When our robotic hand opens its fingers sideways, a small rocker pulls the index finger's base through a link. That link is your part.

It joins two parallel, hardened 2 mm steel pins, 14.54 mm apart. One stands on the rocker, the other on the finger's base, 11 mm from the base's pivot. Both pins reach 1.75 mm into a gap 2.0 mm deep, between the finger's base and the palm's back wall. The link has to lie in that gap, held only by the pins and the wall.

The rocker swings 45° and the finger's base 21°. If the finger is blocked, the link carries up to 200 N, in push or pull. Looseness shows at the fingertip, so keep the total play between the pins under 0.1 mm. Nobody will oil it after assembly. One a hand, 50 a year.

Steel pins turning in dry eyes call for a bearing metal, so the whole link is phosphor bronze and needs no bushes. It is cut by laser from 1.5 mm sheet, and both eyes are reamed, since a laser-cut edge is too rough to bear on.

In the 2.0 mm gap, 1.5 mm leaves 0.25 on each face. The wall then keeps the link on its pins without a clip.

The eyes are 2.03 mm in bore, 14.54 mm apart. Their play adds up to 0.06 mm, or 0.3° at the finger's 11 mm arm.

Each eye is 3.8 mm across. Beside the hole 1.77 × 1.5 mm remains, and 200 N puts 75 MPa there. The straight bar between the eyes is 2.4 mm wide and sees 56 MPa. When the link lies against the wall, only 1.25 mm of each pin is left in its eye, and the chamfer on the pin's end takes 0.2 mm of that. The bearing pressure is then 200 / (2 × 1.05) = 95 MPa, which is reached only when a finger is blocked.

The model, in build123d:

```python
"""Index spread link."""

from collections import namedtuple
from build123d import *

RUNNING = 0.03
Finger = namedtuple("Finger", "x z lean flex length crank skew sensor")
FINGERS = {
    "index": Finger(-17.6, 45.5, 18.5, 16.5, 34.4, 11.9, -17, -1),
    "middle": Finger(2.1, 54.8, 18.5, 23, 37, 7.2, -8, -1),
    "ring": Finger(15.1, 39.2, 23.5, 3, 39.2, 3.9, -1, 1),
    "little": Finger(31.9, 32.1, 28, 2, 28.4, 2.3, 5, 1),
}
SPREAD_X, SPREAD_Z = -2.6, -12  # spread pin in the yoke
TAIL_R = 11
INNER_TAIL_R = 6.5
TAIL_PIN_D = 2
ROCKER_AT = (-11, 21.5)
ROCKER_CRANKS = {"index": (5, 112.5), "little": (4.3, 292.5)}  # radius, and angle from +x toward +z
SPREAD_DRIVERS = {"index": "rocker", "little": "rocker", "ring": "little", "middle": "ring"}
SPREAD_LINK_T = 1.5
SPREAD_LINK_W = 2.4
SPREAD_EYE_R = 1.9
SPREAD_LINK_BOW = {"ring": 1.2}
X = Vector(1, 0, 0)
Z = Vector(0, 0, 1)


def point(frame, *p):
    return (frame * Pos(Vector(*p))).position


TAIL_Z, INNER_TAIL_Z = SPREAD_Z - TAIL_R, SPREAD_Z - INNER_TAIL_R


def knuckle_place(f, spread=0):
    """A yoke in the palm's frame, turned about its spread pin."""
    return Pos(f.x, 0, f.z) * Rot(0, f.lean, 0) * Pos(SPREAD_X, 0, SPREAD_Z) * Rot(0, spread, 0) * Pos(-SPREAD_X, 0, -SPREAD_Z)


def on_yoke(digit, z):
    """The point in the palm at height z on a yoke's line of pins."""
    return point(knuckle_place(FINGERS[digit]), SPREAD_X, 0, z)


def on_rocker(r, angle):
    return Vector(ROCKER_AT[0], 0, ROCKER_AT[1]) + (X * r).rotate(Axis.Y, -angle)


def link_ends(digit):
    """The pins of the link that spreads a finger: its driver's, and its own."""
    driver = SPREAD_DRIVERS[digit]
    return on_rocker(*ROCKER_CRANKS[digit]) if driver == "rocker" else on_yoke(driver, INNER_TAIL_Z), on_yoke(digit, TAIL_Z)


def spread_link_length(digit):
    start, end = link_ends(digit)
    return (end - start).length


def spread_link_outline(digit):
    """From its driver's pin along +X; a bowed one passes round the eye beside it."""
    length, bow = spread_link_length(digit), SPREAD_LINK_BOW.get(digit)
    with BuildSketch() as outline:
        with Locations((0, 0), (length, 0)):
            Circle(SPREAD_EYE_R)
        if bow:
            SlotArc(Edge.make_three_point_arc((0, 0), (length / 2, -bow), (length, 0)), SPREAD_LINK_W)
        else:
            Rectangle(length, SPREAD_LINK_W, align=(Align.MIN, Align.CENTER))
    return outline.sketch


digit = "index"

with BuildPart() as link:
    extrude(spread_link_outline(digit), SPREAD_LINK_T, dir=Z)
    with Locations((0, 0), (spread_link_length(digit), 0)):
        Hole((TAIL_PIN_D + RUNNING) / 2)

result = link.part
```
